Middle and ring fingers of a prosthetic hand share one design of middle phalanx, built round three bicycle-chain links. Design its back half; 60 are needed a year, without moulds. Datum: the rear joint's pin, x to the fingertip, z out of the back.

- Pins are at x = 0 and 38.1. The links are 5.3, 7.5 and 5.3 wide in turn, and 8.4 high. The chain's pins, 12.7 apart, are 3.6 thick and 8.8 long.
- The gripping half lies below z = 0 and is up to 22 wide. One M3 screw at x = 18.6 joins the halves; the underside of its head is at z = 12.6.
- The back must stop both joints when straight. They bend to 66° at the rear and 36° at the front.
- A 50 N push on the fingertip acts 75 mm from the rear pin. The stop it meets there is 5 mm thick, outside y = −4.75, and reaches from 2.5 to 9 mm above the pin. Sensor leads cross both joints in a notch of 2.5 mm radius round the pin.
- Two 6 mm springs at z = 8.3 hook on the screw, one from each end, and bow over the joints.
- Keep it light.

This half clamps, stops and covers. Its underside is the chain's imprint, held 0.4 mm off the gripping half so that the one screw grips the links.

At both ends a cheek outside y = −4.75 reaches the pin and meets its neighbour when the finger is straight. At the rear, 50 × 75 = 3,750 N mm acts about 5.6 mm above the pin: 670 N on some 30 mm², or 22 MPa in PA12. The rest of each end is cut away for the swinging link.

The springs lie in 6.4 mm tunnels, with a slot for their eyes at the screw. A round hollow, 3.5 mm deep in the front end, gives the spring room over that joint.

The back is 13 mm high, just enough to seat the screw's head. To save weight it is cored out from the seam to 1.6 mm walls, leaving a solid spine along chain and screw. Powder printing makes tunnels and pockets together.

CAD program (CadQuery, mm):

```python
"""Long middle back."""

import math
import cadquery as cq

PITCH = 12.7
LOBE = 4.2
WAIST = 2.8
PIN_D = 3.6
PIN_LONG = 8.8
LINK_WIDE = {"inner": 5.3, "outer": 7.5}
BED_PLAY = 0.25
SWING_PLAY = 0.5
BED_LEAD, CLAMP_GAP = (0.8, 1.8), 0.4
COIL_Z = 8.3
TUNNEL_D = 6.4
EYE_SLOT = 2.0
EYE_REACH = 3.6
M3_CLEAR = 3.4
SEAM = 0.6
CHEEK_Y, CHEEK_HIGH, CHEEK_NOTCH = -4.75, 9, 2.5
ROWS = [(3, 21, 12.5, 12), (10, 22, 13, 13), (22, 22, 13, 13), (34, 21, 12.5, 12)]  # x, wide, high, crown
CHAIN = ("inner", "outer", "inner")
SCREW_X = 18.6
NOTCH = 3.5
STOPS = ((0, 66), (0, 36))
HEAD_Z, SPOT_D = 12.6, 6.6
BLOCK_WALL, BLOCK_END, BLOCK_SPINE, CHEEK_LONG = 1.6, 2, 5.3, 8  # the back is cored out from the seam, beside its spine and clear of its cheeks
NICK = (15.5, -4.3, 3.5, 1.2, 0.6)  # beside a long back's screw: x, y, long, wide, deep


def polar(r, angle):
    return cq.Vector(r * math.cos(math.radians(angle)), r * math.sin(math.radians(angle)))


def smooth(rows, x):
    """The row at x, on curves that pass through the rows and never overshoot them."""
    k = max(0, min(len(rows) - 2, sum(r[0] <= x for r in rows) - 1))
    rates = [[(v - u) / (b[0] - a[0]) for u, v in zip(a, b)] for a, b in zip(rows, rows[1:])]
    slopes = [rates[0], *([2 * p * q / (p + q) if p * q > 0 else 0 for p, q in zip(a, b)] for a, b in zip(rates, rates[1:])), rates[-1]]
    h = rows[k + 1][0] - rows[k][0]
    t = (x - rows[k][0]) / h
    return [(1 + 2 * t) * (1 - t) ** 2 * a + t * (1 - t) ** 2 * h * p + t * t * (3 - 2 * t) * b + t * t * (t - 1) * h * q
            for a, b, p, q in zip(rows[k], rows[k + 1], slopes[k], slopes[k + 1])]


def link_outline(grow=0.0):
    hollow = (PITCH ** 2 / 4 + WAIST ** 2 - LOBE ** 2) / (2 * (LOBE - WAIST))
    touch = cq.Vector(PITCH / 2, WAIST + hollow).normalized() * (LOBE + grow)
    return (
        cq.Workplane("XZ")
        .moveTo(touch.x, -touch.y)
        .threePointArc((-LOBE - grow, 0), (touch.x, touch.y))
        .threePointArc((PITCH / 2, WAIST + grow), (PITCH - touch.x, touch.y))
        .threePointArc((PITCH + LOBE + grow, 0), (PITCH - touch.x, -touch.y))
        .threePointArc((PITCH / 2, -WAIST - grow), (touch.x, -touch.y))
        .close()
    )


def link_bed(kind):
    """A link's imprint, which bears on its plates' edges and flanks, with a lead-in at the seam."""
    half, (mouth, grip) = LINK_WIDE[kind] / 2, BED_LEAD
    side = [(half, -grip), (half + BED_PLAY, -mouth), (half + BED_PLAY, mouth), (half, grip)]
    bed = (
        cq.Workplane("YZ")
        .polyline(side + [(-y, -z) for y, z in side])
        .close()
        .extrude(2 * PITCH, both=True)
        .intersect(link_outline(BED_PLAY).extrude(PITCH, both=True))
        .union(link_outline().extrude(half, both=True))
    )
    if kind == "outer":
        pins = (
            cq.Workplane("XZ")
            .pushPoints([(0, 0), (PITCH, 0)])
            .circle(PIN_D / 2 + BED_PLAY)
            .extrude(PIN_LONG / 2 + BED_PLAY, both=True)
        )
        bed = bed.union(pins)
    return bed


def swing_room(x, toward, most, least=-6):
    """The room that the next link, which lies toward +1 or -1 of the pin at x, sweeps from least to most degrees."""
    r, turns = LOBE + SWING_PLAY, [least, (least + most) / 2, most]
    rim = [polar(r, 90 - least), polar(r, 90 - least) + polar(30, -least), *(polar(34, -t) for t in turns),
           polar(r, -90 - most) + polar(30, -most), polar(r, -90 - most)]

    def flip(p):
        return (x + toward * p.x, p.y)

    return (
        cq.Workplane("XZ")
        .polyline([flip(p) for p in rim])
        .threePointArc(flip(polar(r, 180 - turns[1])), flip(rim[0]))
        .close()
        .extrude(-CHEEK_Y, both=True)
    )


def stop_gap(x, toward, least, most):
    """What is cut from a piece that lies toward +1 or -1 of the pin at x, so that its faces meet the next one's at least and at most degrees."""
    corners = [cq.Vector(0, 0), polar(22, 90 + least / 2), cq.Vector(-22, 22), cq.Vector(-22, -22), polar(22, most / 2 - 90)]
    gap = cq.Workplane("XZ").polyline([(x + toward * p.x, p.y) for p in corners]).close().extrude(20, both=True)
    return gap.union(cq.Workplane("XZ").center(x, 0).circle(CHEEK_NOTCH).extrude(20))


def cheek_room():
    return cq.Workplane("XY").box(120, 20, 2 * CHEEK_HIGH).translate((0, CHEEK_Y - 10, 0))


def block_section(x, wide, high, crown):
    """Half a block's outline; the edge at the seam is broken."""
    seam, foot, top = cq.Vector(x, wide / 2 - SEAM, 0), cq.Vector(x, wide / 2, SEAM), cq.Vector(x, crown / 2, high)
    belly = cq.Vector(x, crown / 2 + (wide - crown) / 2 * 0.74, (high + foot.z) * 0.54)

    def over(p):
        return cq.Vector(p.x, -p.y, p.z)

    return cq.Wire.assembleEdges([
        cq.Edge.makeLine(seam, foot),
        cq.Edge.makeThreePointArc(foot, belly, top),
        cq.Edge.makeLine(top, over(top)),
        cq.Edge.makeThreePointArc(over(top), over(belly), over(foot)),
        cq.Edge.makeLine(over(foot), over(seam)),
        cq.Edge.makeLine(over(seam), seam),
    ])


def block_body(rows):
    first, last = rows[0][0], rows[-1][0]
    even = [smooth(rows, first + (last - first) * math.sin(k * math.pi / 24)) for k in range(11)] + [rows[-1]]
    return cq.Workplane(obj=cq.Solid.makeLoft([block_section(*row) for row in even]))


def cheek(row, pin):
    """The thumb side of a block's end, run on past the pin."""
    run = pin - row[0] + math.copysign(1, pin - row[0])
    lug = cq.Solid.extrudeLinear(block_section(*row), [], cq.Vector(run, 0, 0))
    return cq.Workplane(obj=lug).intersect(cheek_room())


def spring_tunnel(screw, toward):
    """A spring's tunnel, from the slot in which its eye goes round the screw."""
    return (
        cq.Workplane("YZ", origin=(screw + toward * (EYE_REACH - 0.3), 0, COIL_Z))
        .circle(TUNNEL_D / 2)
        .extrude(toward * 30)
        .union(cq.Workplane("XY").box(6.4, TUNNEL_D - 0.4, EYE_SLOT).translate((screw + toward * 0.6, 0, COIL_Z)))
    )


def block_core():
    """The pockets in the back. A spine stays along the chain, round the spring and the screws."""
    first, last = ROWS[0][0] + BLOCK_END, ROWS[-1][0] - BLOCK_END - NOTCH
    rows = [smooth(ROWS, first + (last - first) * k / 6) for k in range(7)]
    sections = [block_section(x, wide - 2 * BLOCK_WALL, high - BLOCK_WALL + SEAM, crown - BLOCK_WALL) for x, wide, high, crown in rows]
    core = (
        cq.Workplane(obj=cq.Solid.makeLoft(sections))
        .translate((0, 0, -SEAM))
        .cut(cq.Workplane("XY").box(100, 2 * BLOCK_SPINE, 40))
    )
    for pin in (0, len(CHAIN) * PITCH):
        core = core.cut(cq.Workplane("XY").box(2 * (CHEEK_LONG + CHEEK_NOTCH), 20, 40).translate((pin, -10, 0)))
    return core


# the outer shape, the joints' stops and room, the chain's bed, and the through hole
back = block_body(ROWS)
for pin, toward, row, (least, most) in ((0, 1, ROWS[0], STOPS[0]), (len(CHAIN) * PITCH, -1, ROWS[-1], STOPS[1])):
    back = (
        back.union(cheek(row, pin))
        .cut(stop_gap(pin, toward, least, most))
        .cut(swing_room(pin, -toward, most))
    )
for k, kind in enumerate(CHAIN):
    back = back.cut(link_bed(kind).translate((k * PITCH, 0, 0)))
back = back.cut(block_core())
back = back.cut(cq.Workplane("XY", origin=(SCREW_X, 0, 0)).circle(M3_CLEAR / 2).extrude(20, both=True))

# the clamping gap at the seam
back = back.cut(cq.Workplane("XY").box(200, 100, 20).translate((0, 0, CLAMP_GAP - 10)))

back = back.cut(spring_tunnel(SCREW_X, -1)).cut(spring_tunnel(SCREW_X, 1))

x, y, long, wide, deep = NICK
back = back.cut(
    cq.Workplane("XY", origin=(x, y, smooth(ROWS, x)[2] - deep)).slot2D(long, wide).extrude(2)
)
back = back.cut(
    cq.Workplane("XY", origin=(ROWS[-1][0] - NOTCH + 12, 0, 0))
    .circle(12)
    .extrude(20, both=True)
    .cut(cheek_room())
)
back = back.cut(cq.Workplane("XY", origin=(SCREW_X, 0, HEAD_Z)).circle(SPOT_D / 2).extrude(2))

result = back
```
